- Keeps an aluminium piston from touching its anodised cylinder.
- Cylinder bore 50 mm; piston 49.4 mm.
- It lies in a groove 47 mm in diameter and 6 mm wide, over a magnet ring 46.8 mm outside, and must be fitted over the piston's edge by hand.
- The piston is fixed to a rack that may be raised slightly to take up gear wear, so 0.15 mm of play is wanted all round.
- Sliding at 100 mm/s, lightly greased, -20 to 80 °C.
- Yearly need: 1,000.

The space is only 1.5 mm deep, so the ring is thin: 47 mm inside, 49.7 outside. That leaves the 0.15 mm of play asked for and still stands 0.15 mm proud of the piston, so plastic touches the wall before metal does.

Acetal slides well on anodised aluminium and springs back after being opened. A single slit lets the ring pass over the 49.4 mm piston. The slit is 2 mm wide, which leaves room for the 1 mm or so that the plastic grows in circumference between 20 and 80 °C.

A width of 5.8 mm in the 6 mm groove keeps it free to move. It is turned from tube, parted off and slit.

CAD program (FreeCAD, mm):

```python
"""Wear ring."""

import FreeCAD as App
import Part
from FreeCAD import Vector

BORE = 50  # H8
WEAR_ID = 47
WEAR_OD = BORE - 0.3
WEAR_WIDTH = 5.8
WEAR_GAP = 2

ring = Part.makeCylinder(WEAR_OD / 2, WEAR_WIDTH)
ring = ring.cut(Part.makeCylinder(WEAR_ID / 2, WEAR_WIDTH))
gap = Part.makeBox(WEAR_GAP, BORE, WEAR_WIDTH, Vector(-WEAR_GAP / 2, 0, 0))
ring = ring.cut(gap).removeSplitter()

result = ring
Part.show(result)
```
